Inside a robot's wrist a mitre gear and a spur gear are joined by this short shaft, which carries 37 N m at peak and 2,300 rpm, in grease. Along its axis, from the mitre gear's apex, the mitre gear occupies 21.5 to 45 mm, two 20 × 42 × 12 ball bearings 46 to 58 and 110 to 122, and the spur gear 123 to 148; both gears have 20 mm bores with 6 mm keyways, and 1 mm shims lie beside them. The spur gear goes on last, inside the wrist, where no press can reach, and both gears must come off again for shimming. Each wrist has two such shafts, so 600 a year.

The mitre gear overhangs its bearing, and that sets the strength. Its teeth push with 37 / 0.0215 = 1.7 kN, 30.5 mm from the bearing's middle, which bends the 20 mm shaft to roughly 67 MPa. Each key sees 3.7 kN over 2.5 × 12 mm, or 123 MPa. Heat-treated 42CrMo4 takes both with margin.

Between the bearings the shaft is 26 mm thick, which gives each inner ring a shoulder. The bearing seats and the mitre gear's seat are 0.012 mm over 20 mm. The spur gear's seat is 0.03 mm under, so that gear slides on by hand and its fitting puts no force through the bearings.

A circlip groove at each end holds the gears, with room for the shims, and 4 mm of shaft from each groove's inner face to the end, of which 2.7 mm stand behind the groove and back up the circlip. The keyseats are milled, and all seats are ground in one holding.

The model, in build123d:

```python
"""Cross shaft."""

import math
from collections import namedtuple
from build123d import *

WAY = {"+X": (1, 0, 0), "-X": (-1, 0, 0), "+Y": (0, 1, 0), "-Y": (0, -1, 0), "+Z": (0, 0, 1), "-Z": (0, 0, -1)}
PRESS = 0.03        # interference of pressed pins and hubs
BALL_FIT = 0.012    # a bearing's ring that turns against its load is this tight, and the other ring this loose


def box(u0, v0, u1, v1, r=0):
    return [(u0, v0, r), (u1, v0, r), (u1, v1, r), (u0, v1, r)]


def clip_groove(d, z, side):
    """Corners of a circlip's groove in a shaft or bore of diameter d, from the flank beside the held part, at z, toward side."""
    clip = CIRCLIPS[round(d)]
    return [(d / 2, z), (clip.groove / 2, z), (clip.groove / 2, z + side * clip.width), (d / 2, z + side * clip.width)]


BEARINGS = {"6004": (20, 42, 12, 69), "6204": (20, 47, 14, 106), "6205": (25, 52, 15, 128), "6304": (20, 52, 15, 140), "6006": (30, 55, 13, 116), "6008": (40, 68, 15, 190), "6308": (40, 90, 23, 630),
            "6904": (20, 37, 9, 38), "6011": (55, 90, 18, 390), "6012": (60, 95, 18, 420), "6918": (90, 125, 18, 570), "32010": (50, 80, 20, 370), "32014": (70, 110, 25, 840),
            "2216": (80, 140, 40, 2400), "1840": (200, 250, 24, 2600)}  # bore, outside, width, grams
ROLLERS = {"32010": "tapered roller bearing 32010", "32014": "tapered roller bearing 32014", "2216": "sealed spherical roller bearing BS2-2216-2RS", "1840": "cylindrical roller bearing NU 1840 C3"}
TIGHT_OUTSIDE = ("6205", "6918")
JOURNAL = {size: d + (PRESS if size in ROLLERS else -BALL_FIT if size in TIGHT_OUTSIDE else BALL_FIT) for size, (d, *_) in BEARINGS.items()}
HUB_PLAY = 0.03   # off the seat of a keyed hub that goes on inside the robot: it slides on by hand, so that no bearing takes a press's force
GEAR_FACE = 20
SMALL_KEY = (6, 6, 18, 3.5)
Circlip = namedtuple("Circlip", "groove width thickness rim")
CIRCLIPS = {20: Circlip(19, 1.3, 1.2, 2.6), 25: Circlip(23.9, 1.3, 1.2, 3), 80: Circlip(76.5, 2.65, 2.5, 7.4),   # DIN 471, by shaft
            52: Circlip(55, 2.15, 2, 4.7), 62: Circlip(65, 2.15, 2, 5.5), 68: Circlip(71, 2.65, 2.5, 6.1), 95: Circlip(98.5, 3.15, 3, 8.1), 125: Circlip(129, 4.15, 4, 10)}   # DIN 472, by bore
CARTRIDGE_TOP = 122
Mitre = namedtuple("Mitre", "teeth face bore hub back front key")   # back and front from the apex
GEAR_SHIM = 1
SMALL_MITRE = Mitre(20, 10, 20, 32, 45, 21.5, SMALL_KEY)
MITRE_CLIP = SMALL_MITRE.front - GEAR_SHIM
SMALL_JOURNAL, CLIP_LAND = JOURNAL["6004"], 4   # the length of shaft beyond a gear, with its circlip
CROSS_KEYS = (34, 136)
CROSS_TOP = CARTRIDGE_TOP + 6 + GEAR_FACE
CROSS_SEAT = 20 - HUB_PLAY
CROSS_SHAFT = [(0, MITRE_CLIP - CLIP_LAND), (SMALL_JOURNAL / 2, MITRE_CLIP - CLIP_LAND, -0.5), *clip_groove(SMALL_JOURNAL, MITRE_CLIP, -1)[::-1], (SMALL_JOURNAL / 2, 58), (13, 58),
               (13, CARTRIDGE_TOP - 12), (SMALL_JOURNAL / 2, CARTRIDGE_TOP - 12), (SMALL_JOURNAL / 2, CARTRIDGE_TOP), (CROSS_SEAT / 2, CARTRIDGE_TOP), *clip_groove(CROSS_SEAT, CROSS_TOP, 1),
               (CROSS_SEAT / 2, CROSS_TOP + CLIP_LAND, -0.5), (0, CROSS_TOP + CLIP_LAND)]


def spot(face, level, at=(0, 0)):
    point = list(at)
    point.insert("XYZ".index(face[-1]), level)
    return Vector(*point)


def eased(corners):
    """An outline as a list of (point, middle): middle lies on the arc that leads to the point, or is None on a straight."""
    path = []
    for k, corner in enumerate(corners):
        here, r = Vector(*corner[:2]), corner[2] if len(corner) > 2 else 0
        back, ahead = ((Vector(*corners[i % len(corners)][:2]) - here).normalized() for i in (k - 1, k + 1))
        half = math.radians(back.get_angle(ahead)) / 2
        leg = -r if r <= 0 else r / math.tan(half)
        path.append((here + back * leg, None))
        if r:
            path.append((here + ahead * leg, here + (back + ahead).normalized() * (r / math.sin(half) - r) if r > 0 else None))
    return [((p.X, p.Y), m and (m.X, m.Y)) for p, m in path]


def sketch(axis, level, corners):
    """The face inside an outline, square to an axis."""
    path = [(spot(axis, level, p), m and spot(axis, level, m)) for p, m in eased(corners)]
    return Face(Wire([Edge.make_three_point_arc(a, m, b) if m else Edge.make_line(a, b) for (a, _), (b, m) in zip(path[-1:] + path, path) if (b - a).length > 1e-6]))


def section(corners):
    """A half section (radius, z), to be revolved about Z."""
    return sketch("Y", 0, corners)


def slab(axis, corners, a, b, edge=0):
    """An outline extruded between two levels, its two rims rounded by edge."""
    with BuildPart() as part:
        extrude(sketch(axis, min(a, b), corners), abs(b - a), WAY["+" + axis])
        if edge:
            ends = part.faces().sort_by(getattr(Axis, axis))
            fillet(ends[0].edges() + ends[-1].edges(), edge)
    return part.part


def cut(*solids):
    add(list(solids), mode=Mode.SUBTRACT)


def key_shape(width, length, x0, x1, z):
    return slab("X", box(-width / 2, z - length / 2, width / 2, z + length / 2, width / 2), x0, x1)


def keyseat(key, d, z):
    """The pocket for a parallel key in a shaft of diameter d."""
    return key_shape(key[0], key[2], d / 2 - key[3], d, z)


with BuildPart() as part:
    revolve(section(CROSS_SHAFT), Axis.Z)
    cut(*(keyseat(SMALL_KEY, 20, z) for z in CROSS_KEYS))

result = part.part
```
